The core of a ten-pole servo motor rotor is a stack 45 mm long. Design the sheet it is made of.

- Shaft: knurled seat of 22.04 mm, on which the finished core is pressed.
- Magnets: ten, 11.2 mm wide and 3.3 mm thick, with flat backs that lie 19.02 mm from the axis, including 0.02 mm of glue. The long edges of their backs have 0.3 mm chamfers. They must be placed evenly without a fixture.
- Magnets and core fit inside a tape of 44.6 mm bore.
- Peak torque is 7.58 N m; top speed 6,000 rpm.
- The flux in the core is steady as it turns.
- The stack must reach the press as one piece, with its flats in line.
- Inertia counts, so add no iron outside the magnets' backs beyond what locates them.

Quantity: 1.8 million sheets a year.

Because the flux is steady, thin low-loss sheet would gain little. I take 0.5 mm M400-50A, and 90 sheets give the 45 mm.

The outline has ten flats at 19 mm radius, each 11.3 mm wide, so a magnet has 0.1 mm of play. Low ribs between them locate the magnets and end at 41 mm diameter, well inside the tape. A rib is about 1 mm wide at its root, twice the sheet's thickness, which a punch can cut. Corners have 0.25 mm radii, which the magnets' 0.3 mm chamfers clear.

The bore is 22 mm, 0.04 mm under the shaft's seat. The progressive die pierces the bore first and cuts the outline at its last station, where the punch pushes the sheet onto the stack. Pilot pins locate the strip at each station, which keeps the flats true to the shaft.

Five half-sheared pegs, 2 mm across and 0.25 mm high, lie at 16 mm radius. Each presses into the next sheet, so the die delivers a joined core with its flats in line.

The part in build123d (millimetres):

```python
"""Rotor lamination."""

import math
from build123d import *

CORE_SEAT_D = 22
PUNCH_R = 0.25
POLES, CORE_FLAT_R, CORE_D = 10, 19, 41
CORE_SHEET = 0.5
MAGNET_W = 11.2
MAGNET_PLAY = 0.1
CORE_DIMPLES, CORE_DIMPLE_R, CORE_DIMPLE_D, CORE_DIMPLE_H = 5, 16, 2, 0.25  # they keep the magnets' flats in line
ON_FLOOR = (Align.CENTER, Align.CENTER, Align.MIN)


def polar(radius, angle):
    return radius * math.cos(math.radians(angle)), radius * math.sin(math.radians(angle))


def spun(point, angle):
    x, y = point[:2]
    c, s = polar(1, angle)
    return (x * c - y * s, x * s + y * c, *point[2:])


ROTOR_DIMPLES = [polar(CORE_DIMPLE_R, 360 * k / CORE_DIMPLES) for k in range(CORE_DIMPLES)]


def outline(points, plane=Plane.XY):
    """A polygon; a third number rounds that corner."""
    area = sum(a[0] * b[1] - b[0] * a[1] for a, b in zip(points, [*points[1:], points[0]]))
    with BuildSketch() as sketch:
        Polygon(*[p[:2] for p in (points if area > 0 else points[::-1])], align=None)
        for p in points:
            if len(p) > 2:
                fillet(sketch.vertices().sort_by_distance((*p[:2], 0))[0], p[2])
    return plane * sketch.sketch


def rotor_outline():
    """Corners of the rotor lamination: ten flats for the magnets, with a locating rib between each two."""
    half = (MAGNET_W + MAGNET_PLAY) / 2
    tip = math.sqrt((CORE_D / 2) ** 2 - half ** 2)
    pocket = [(tip, -half, PUNCH_R), (CORE_FLAT_R, -half, PUNCH_R), (CORE_FLAT_R, half, PUNCH_R), (tip, half, PUNCH_R)]
    return [spun(p, 360 * k / POLES) for k in range(POLES) for p in pocket]


def dimpled(sheet, thickness, places, d, high):
    """A half-shear at each place: its peg is pressed into the pit of the next sheet."""
    # The die pierces them in one sheet of each pack, which parts it from the next pack; here all sheets have them
    with BuildPart() as lamination:
        add(sheet)
        with Locations(*places):
            Cylinder(d / 2, thickness + high, align=ON_FLOOR)
            Cylinder(d / 2, high, align=ON_FLOOR, mode=Mode.SUBTRACT)
    return lamination.part


with BuildPart() as sheet:
    extrude(outline(rotor_outline()), CORE_SHEET)
    Hole(CORE_SEAT_D / 2)

result = dimpled(sheet.part, CORE_SHEET, ROTOR_DIMPLES, CORE_DIMPLE_D, CORE_DIMPLE_H)
```
